This frame holds the touch screen of a care robot's head and is the edge that people knock and grab. Datum is the middle of the glass's front: the glass is 273 × 183 mm, bowed-sided, 1.8 thick and bonded on 1 mm tape; its display, 229 × 149 × 6.2, is centred 6 mm lower. Behind the glass look a 6 mm camera at (0, 72) and a 4 mm light sensor at (-38, 82), on a board 12.5 mm back with screws at (-24, 76) and (16, 76); four microphones listen at x = ±56 and ±84, z = 76, on bars 6.2 mm back with M2 screws at x = ±63 and ±77. A metal carrier 12 mm back has holes at (±124, ±32), and the rear shell, 280 × 190 with a 2.2 mm wall, begins 10.2 mm back. Yearly: 2,000.

So many seats at different depths in one piece mean a moulding, and PC-ABS is tougher than plain ABS for the bare edge. The frame is 280 × 190 mm and 10 deep, flush with the glass, with about 0.5 mm round it.

A 2 mm ledge, 2.8 mm behind the front, takes the tape. Its opening leaves the display 0.7 mm all round, so the frame never bears on the panel and the glass hands a push to the ledge. The camera's opening runs into the display's; the light sensor has its own, and each microphone a 2 mm port.

Behind the ledge stand cored bosses for the carrier and the camera board, and four short ones for M2 inserts, whose height sets how far the microphones' gaskets are squeezed. Six ribs reach 3 mm past the back edge and centre the rear shell. Behind the ledge the side walls are 2.2 to 2.3 mm, and 2.8 at the corners; round the glass they are 2.8 to 3.5 mm, bevelled to about 2 at the front. It is moulded face first, with the gate under the chin.

The part in CadQuery (millimetres):

```python
"""Face frame. The origin is on the head's tilt axis, 86 mm behind the middle of the glass's front; seen from the front x is to the right, y to the rear and z up."""

from math import cos, pi, radians, sin, tan
import cadquery as cq

DRAFT = 1
COVE = 1.2
FAR = 600  # past everything
HEAD_ROWS = ((-80, -80, -80, 140, 96, 96, 6), (-55, -55, -55, 139, 90, 90, 5), (-25, -25, -25, 136, 86, 86, 4), (5, 5, 5, 128, 79, 79, 3.3),
             (35, 35, 35, 110, 67, 67, 2.8), (60, 60, 60, 76, 46, 46, 2.4), (72, 72, 72, 30, 18, 18, 2.2))
FACE_Y, FACE_W, FACE_H, FACE_FULLNESS, FACE_DEPTH, FACE_RIM = -86, 280, 190, 6, 10, 3.5
SCREEN_Z = -9
DISPLAY_W = 229
DISPLAY_H = 149
GLASS_T = 1.8
DISPLAY_Z, DISPLAY_PLAY = SCREEN_Z + 3, 0.7  # its wide border is at the top
TAPE_T = 1
LEDGE_Y = FACE_Y + GLASS_T + TAPE_T
LEDGE_BACK = LEDGE_Y + 2
CAMERA_Z, LIGHT_SENSOR = 72, (-38, 82)
CAMERA_D, LIGHT_SENSOR_D = 6, 4  # their barrels, which end behind the glass
FACE_RIBS = [((x, 0), (0, 0, end)) for end, xs in ((1, (-50, 50)), (-1, (-70, 70))) for x in xs] + [((0, 0), (side, 0, 0)) for side in (-1, 1)]  # toward the head shell's rim
CAMERA_Y, CAMERA_HOLES = -73.5, [(-24, 76), (16, 76)]
MIC_X = 70
MIC_Z = 76
MIC_PITCH = 28
MIC_EARS = 14
MIC_GASKET, MIC_GASKET_SQUEEZED, MIC_INSERT_D = (2, 6, 2), 1.4, 3  # the gasket's bore, outside and thickness
MIC_Y = LEDGE_BACK + MIC_GASKET_SQUEEZED
MIC_PORTS, MIC_HOLES = ([(side * MIC_X + end * span / 2, MIC_Z) for side in (-1, 1) for end in (-1, 1)] for span in (MIC_PITCH, MIC_EARS))
HEAD_WALL = 2.2
FACE_SCREWS = [(x, z) for x in (-124, 124) for z in (-32, 32)]
CARRIER_Y = -74
HEAD_RINGS = cq.Plane(origin=(0, 0, 0), xDir=(1, 0, 0), normal=(0, 1, 0))


def across(y, x=0, z=0):
    """The workplane at y, seen from the front: its axes are x and z, and it faces forward."""
    return cq.Workplane("XZ", origin=(x, y, z))


def pegs(points, y, diameter, length, draft=0):
    """Round pegs forward from the points at y, which widen by draft."""
    far_r = diameter / 2 + length * tan(radians(draft))
    peg = cq.Solid.makeCone(diameter / 2, far_r, length) if draft else cq.Solid.makeCylinder(diameter / 2, length)
    return across(y).pushPoints(points).eachpoint(lambda loc: peg.moved(loc), True)


def rib(origin, along, length, height, thickness=1.2):
    """A drafted rib: its free edge is centred on origin, and it runs height forward into a wall."""
    lean = height * tan(radians(0.6))
    return (
        cq.Workplane(cq.Plane(origin=origin, xDir=along, normal=(0, -1, 0)))
        .rect(length, thickness)
        .workplane(offset=height)
        .rect(length + 2 * lean, thickness + 2 * lean)
        .loft(ruled=True)
    )


def gap_to(body, origin, way):
    """How far it is from origin, inside the body, along way to the body's surface."""
    start = cq.Vector(*origin) + cq.Vector(0.02, 0.02, 0.02)  # a hair off the point itself
    ray = cq.Edge.makeLine(start, start + cq.Vector(*way) * FAR)
    return sum(edge.Length() for edge in ray.intersect(body).Edges())


def rim_rib(room, start, toward, length, height, play=0.3, thickness=1.4):
    """A rib that backs the rim of the next shell, where that lies from start along toward; it runs height forward into its own shell."""
    reach = gap_to(room, start, toward) - play - length / 2
    return rib(cq.Vector(*start) + cq.Vector(*toward) * reach, toward, length, height, thickness)


def bosses(room, holes, y, screw=2.9):
    """The room less a cored boss for a thread-forming screw from each hole at y forward to the wall."""
    x, z = holes[0]
    length = gap_to(room.val(), (x, y, z), (0, -1, 0))
    return (
        room.cut(pegs(holes, y, 2 * screw, length + 12, 0.6))
        .union(pegs(holes, y, round(0.8 * screw, 1), length - 0.3, -0.55))
    )


def blended(rows, s):
    """The row at s on the cubic B-spline that the rows steer; it begins and ends in the first and last row."""
    first, last = ([2 * a - b for a, b in zip(*pair)] for pair in (rows[:2], rows[:-3:-1]))
    k = max(min(int(s), len(rows) - 2), 0)
    t = s - k
    weights = ((1 - t) ** 3, 3 * t**3 - 6 * t**2 + 4, -3 * t**3 + 3 * t**2 + 3 * t + 1, t**3)
    return [sum(w * v for w, v in zip(weights, column)) / 6 for column in zip(*[first, *rows, last][k : k + 4])]


def ring_point(row, turn):
    """A point of a ring, from its front (0) round the right side to its rear (pi); HEAD_RINGS stands the ring up, so that these become top and bottom."""
    z, z_front, z_rear, half, front, rear, fullness = row
    reach = (abs(sin(turn)) ** fullness + abs(cos(turn)) ** fullness) ** (-1 / fullness)
    u, v = reach * sin(turn), -reach * cos(turn)
    return cq.Vector(half * u, v * (front + rear + v * (rear - front)) / 2, z + v * (z_rear - z_front) / 2 + v * v * ((z_front + z_rear) / 2 - z))


RING_TURNS = [pi * k / 28 for k in range(29)]


def ring(points):
    """A closed ring from the points of its right half."""
    front, rear = (cq.Vector(p.x / RING_TURNS[1], 0, 0) for p in (points[1], points[-2]))
    halves = (points, [front, rear * -1]), ([cq.Vector(-p.x, p.y, p.z) for p in points[::-1]], [rear * -1, front])
    return cq.Wire.assembleEdges([cq.Edge.makeSpline(half, tangents=tangents, parameters=RING_TURNS, scale=False) for half, tangents in halves])


def skin(rows, wall=0):
    """The smooth solid that the rows steer; with wall, the room inside it."""
    rings, step, count = [], 0.01, 3 * (len(rows) - 1)
    for i in range(count + 1):
        row, below, above = (blended(rows, i / 3 + ds) for ds in (0, -step, step))
        points = []
        for turn in RING_TURNS:
            outward = (ring_point(row, turn + step) - ring_point(row, turn - step)).cross(ring_point(above, turn) - ring_point(below, turn))
            points.append(ring_point(row, turn) - outward.normalized() * wall)
        if i in (0, count):
            level = sum(p.z for p in points) / len(points)
            points = [cq.Vector(p.x, p.y, level) for p in points]
        rings.append(ring(points))
    return cq.Solid.makeLoft(rings)


FRAME_BACK = FACE_Y + FACE_DEPTH


def face_outline(inset, y):
    """The face's outline at y, inset all round."""
    row = (y, y, y, FACE_W / 2 - inset, FACE_H / 2 - inset, FACE_H / 2 - inset, FACE_FULLNESS)
    return ring([ring_point(row, turn) for turn in RING_TURNS]).moved(cq.Location(HEAD_RINGS))


def face_loft(*steps):
    return cq.Workplane(obj=cq.Solid.makeLoft([face_outline(inset, y) for inset, y in steps], True))


def ledge_openings():
    """Where the display, the camera and the light sensor pass the glass's ledge and its tape."""
    display = (
        across(FACE_Y, z=DISPLAY_Z)
        .rect(DISPLAY_W + 2 * DISPLAY_PLAY, DISPLAY_H + 2 * DISPLAY_PLAY)
        .extrude(-8)
        .edges("|Y")
        .fillet(0.8)
    )
    camera = across(FACE_Y, z=CAMERA_Z - CAMERA_D).slot2D(3 * CAMERA_D + 1, CAMERA_D + 1, 90).extrude(-8)
    light_sensor = across(FACE_Y, *LIGHT_SENSOR).circle(LIGHT_SENSOR_D / 2 + 0.5).extrude(-8)
    return display.union(camera).union(light_sensor)


def face_frame_form():
    return (
        face_loft((1.1, FACE_Y), (0.2, FACE_Y + 1), (0, FRAME_BACK + 0.5))
        .union(face_loft((2.6, FRAME_BACK - 1), (2.8, FRAME_BACK + 4)))
        .cut(face_loft((FACE_RIM - 0.6, FACE_Y - 1), (FACE_RIM - 0.5, LEDGE_Y)))
        .edges(cq.selectors.BoxSelector((-FAR, LEDGE_Y - 0.1, -FAR), (FAR, LEDGE_Y + 0.1, FAR)))
        .fillet(0.5)  # it ends at the tape's edge
        .cut(ledge_openings())
        .cut(pegs(MIC_PORTS, LEDGE_BACK, MIC_GASKET[0], 4))  # a port for each microphone
        .cut(pegs(MIC_HOLES, MIC_Y, MIC_INSERT_D, 5))  # for M2 heat-set inserts
    )


def face_frame_room():
    head_room = skin(HEAD_ROWS, HEAD_WALL).moved(cq.Location(HEAD_RINGS))
    ribs = [((x, FRAME_BACK + 3, z), toward) for (x, z), toward in FACE_RIBS]
    room = face_loft((2.4, LEDGE_BACK), (2.2, FRAME_BACK + 1)).faces("<Y").edges().fillet(COVE)
    for place in ribs:
        room = room.cut(rim_rib(head_room, *place, 6.5, 10, -1.8, 1.7))
    behind = cq.Workplane(origin=(0, FRAME_BACK, 0)).box(2 * FAR, 100 - FRAME_BACK, 2 * FAR, centered=(True, False, True))
    room = room.union(behind)
    for place in ribs:
        room = room.cut(rim_rib(head_room, *place, 4, 4))  # these centre the head shell
    room = room.cut(pegs(MIC_HOLES, MIC_Y, 2 * MIC_INSERT_D, 3, DRAFT))  # these set the squeeze of the microphones' gaskets
    for holes, y in ((FACE_SCREWS, CARRIER_Y), (CAMERA_HOLES, CAMERA_Y)):
        room = bosses(room, holes, y)
    return room


form = face_frame_form()
room = face_frame_room()

result = form.cut(room)
```
